- Job: close the dry end of a metering cylinder, seat its return spring, stop the piston and let its indicator pin show.
- All distances run outward from the body's rear face.
- Body: M12x1, full thread to 6.5 deep behind a plain mouth 12.1 across and 1.5 deep; end face 14.5 across. The piston comes within 9.7 mm inside the face.
- Spring: 7.5 mm outside, seated at 5.5, up to 57 N.
- Piston stem: 5 mm, its shoulder to be stopped at 5.5. This stop sets the dose.
- Pin: 3.5 mm, its end at 7.0 at rest and 10.8 when charged. It should be hidden at rest.
- Air must get in and out.
- Total push from spring and stem: 177 N at proof pressure.
- Caps sit 16 mm apart and are tightened to 5 Nm. 100,000 a year.

The stop at 5.5 mm sets the dose, so the bore's floor is cut in the same chucking as the collar's face. Brass C360 bar suits this turning work, and the hexagon is milled afterwards.

The bore is 8 mm, 0.25 mm clear of the spring all round, and leaves about 1.4 mm of wall under the thread. The floor is 1.5 mm thick, so the head ends at 7 mm, level with the resting pin.

The pin's hole is 3.7 mm. It lets the cylinder breathe and leaves a ring out to 5 mm for the stem's shoulder. At proof pressure the stem brings 177 - 57 = 120 N onto 8.9 mm², or 13.5 MPa.

A 14 mm collar bears on the body's end face. The shank is 6.5 mm long with its first 1.5 mm plain for the thread run-out. The hexagon is 11 mm across flats, its corners turned to 12.5 mm, which leaves 3.5 mm to the next hexagon.

CAD program (OpenSCAD, mm):

```openscad
// Rear cap. Origin under the collar; the floor of the bore seats the spring and ends the stroke.

$fn = 96;
eps = 0.01;

M12 = 12;
THREAD_CHAMFER = 0.7;
TAP_LEAD = 1.5;
REAR_THREAD = 6.5 + TAP_LEAD;
HEX_CHAMFER = 0.5;

CAP_AF = 11;
CAP_H = 7;
CAP_CROWN_D = 10.8;
CAP_CORNER_D = 12.5;

COLLAR_D = 14;
COLLAR_T = 1;
COLLAR_H = 1.8;

CAP_SHANK_L = REAR_THREAD - TAP_LEAD;
CAP_BORE_D = 8;
CAP_WALL = 1.5;
PIN_HOLE_D = 3.7;


// A solid of revolution about the z axis, from [diameter, height] points.
module turned(points) {
    rotate_extrude()
        polygon([for (p = points) [p[0] / 2, p[1]]]);
}

// A hexagon from its width across flats, with a corner on +x.
module hexagon(af) {
    circle(r = af / 2 / cos(30), $fn = 6);
}

module cap() {
    difference() {
        turned([
            [0, -CAP_SHANK_L],
            [M12 - 2 * THREAD_CHAMFER, -CAP_SHANK_L],
            [M12, THREAD_CHAMFER - CAP_SHANK_L],
            [M12, 0],
            [COLLAR_D, 0],
            [COLLAR_D, COLLAR_T],
            [CAP_CORNER_D, COLLAR_H],
            [CAP_CORNER_D, CAP_H - HEX_CHAMFER],
            [CAP_CROWN_D, CAP_H],
            [0, CAP_H]
        ]);

        // Wrench flats
        translate([0, 0, COLLAR_H])
            linear_extrude(height = CAP_H)
                difference() {
                    circle(r = CAP_AF);
                    hexagon(CAP_AF);
                }

        // Spring bore
        translate([0, 0, -CAP_SHANK_L - eps])
            cylinder(d = CAP_BORE_D, h = CAP_SHANK_L + CAP_H - CAP_WALL + eps);

        // Pin hole
        translate([0, 0, -CAP_SHANK_L - eps])
            cylinder(d = PIN_HOLE_D, h = CAP_SHANK_L + CAP_H + 2 * eps);
    }
}

cap();
```
